A bar under a table's drop leaf. It keeps the leaf flat and locks it onto its support. Datum: the leaf's hinged edge, on its underside.
- The leaf is 20 mm thick, with its grain square to the bar, and moves about 1% over the year. Its rim is 457 mm away.
- 4 × 35 mm screws at 72, 145, 220 and 385 mm must enter it by 13 mm.
- In use, a bearer 30 mm wide, centred at 303.6 mm, supports the bar 22 mm below the leaf. It must not slide out until the leaf is lifted.
- The bearer slides in from the hinge side with the leaf lifted 1.5°.
- With the leaf hanging, the parked bearer lies between 15 and 35 mm from the datum, 16.7 mm off the leaf.
- A leaf let go too early should push the bearer home.
- Load: 200 N, 111 mm beyond the bearer, at worst all on one bar.
- 200 a year, indoors.

Locking takes two catches, one on each side of a 36 mm notch. They stand 3.5 mm proud of the 22 mm bar. With the leaf lifted 1.5°, the inner catch rises 274 × 0.026 = 7 mm, so the bearer passes with over 3 mm to spare. Shallow ramps, 35 mm long, lead up to the catches, so a bearer that touches one lifts the leaf instead of jamming.

At the hinge end the bar slopes from 22 mm down to 4 mm within 26 mm. This clears the parked bearer and, if the leaf drops early, wedges it home.

The load gives 200 × 111 / 2,260 = 9.8 MPa at the notch. Beech takes that and wears well. The section is 28 mm wide, and the bar runs from 22 to 420 mm, close to the rim.

One round hole at 145 mm fixes it. The other three screws sit in countersunk slots with 5 mm of travel, so the leaf can move. The profile is routed with the bar on its side, the holes from its face; it is oiled.

The model, in FreeCAD:

```python
"""Batten, drawn upside down: x = 0 is the leaf's hinged edge, z = 0 its underside, and +z points down in use."""

import FreeCAD as App
import Part
from FreeCAD import Vector

GAP = 1.4  # between the halves when the leaf is level
HEAD = 8
CLEAR = 4.5
DRAW_LEG = 40
STAGE = 165
TRAVEL = 2 * STAGE
BEARER_W = 30
BEARER_X = DRAW_LEG - BEARER_W / 2
SEAT = 22  # batten thickness, which lets the bearer pass under the middle hinge
SEAT_X = TRAVEL - BEARER_X - GAP
BATTEN_W = 28
BATTEN_X = (22, 420)
TOE, CAM = 4, 26  # with this slope a leaf that is let go early pushes the leg home
CATCH, RAMP, LAND, NOTCH, LEAD_IN = 3.5, 35, 12, BEARER_W + 6, 20
BATTEN_HOLE, BATTEN_SLOTS, SLOT_TRAVEL = 145, (72, 220, 385), 5

(start, end), land = BATTEN_X, NOTCH / 2 + LAND
profile = [
    (start, 0), (end, 0), (end, SEAT - CATCH), (end - LEAD_IN, SEAT),
    (SEAT_X + land + RAMP, SEAT), (SEAT_X + land, SEAT + CATCH),
    (SEAT_X + NOTCH / 2, SEAT + CATCH), (SEAT_X + NOTCH / 2, SEAT),
    (SEAT_X - NOTCH / 2, SEAT), (SEAT_X - NOTCH / 2, SEAT + CATCH),
    (SEAT_X - land, SEAT + CATCH), (SEAT_X - land - RAMP, SEAT),
    (start + CAM, SEAT), (start, TOE),
]
points = [Vector(x, -BATTEN_W / 2, z) for x, z in profile]
batten = Part.Face(Part.makePolygon(points + points[:1])).extrude(Vector(0, BATTEN_W, 0))


def slot(at):
    left, right, r = at - SLOT_TRAVEL / 2, at + SLOT_TRAVEL / 2, CLEAR / 2
    outline = [
        Part.LineSegment(Vector(left, -r, 0), Vector(right, -r, 0)),
        Part.Arc(Vector(right, -r, 0), Vector(right + r, 0, 0), Vector(right, r, 0)),
        Part.LineSegment(Vector(right, r, 0), Vector(left, r, 0)),
        Part.Arc(Vector(left, r, 0), Vector(left - r, 0, 0), Vector(left, -r, 0)),
    ]
    wire = Part.Wire([curve.toShape() for curve in outline])
    return Part.Face(wire).extrude(Vector(0, 0, SEAT))


# countersunk slots let the leaf swell and shrink
batten = batten.cut([slot(at) for at in BATTEN_SLOTS])
slot_rims = App.BoundBox(start, -HEAD / 2, SEAT - 1, end, HEAD / 2, SEAT + 1)
batten = batten.makeChamfer(
    (HEAD - CLEAR) / 2, [edge for edge in batten.Edges if slot_rims.isInside(edge.BoundBox)]
)

hole = Part.makeCylinder(CLEAR / 2, SEAT, Vector(BATTEN_HOLE, 0, 0))
countersink = Part.makeCone(0, HEAD / 2, HEAD / 2, Vector(BATTEN_HOLE, 0, SEAT - HEAD / 2))
batten = batten.cut([hole, countersink])

result = batten
Part.show(result)
```
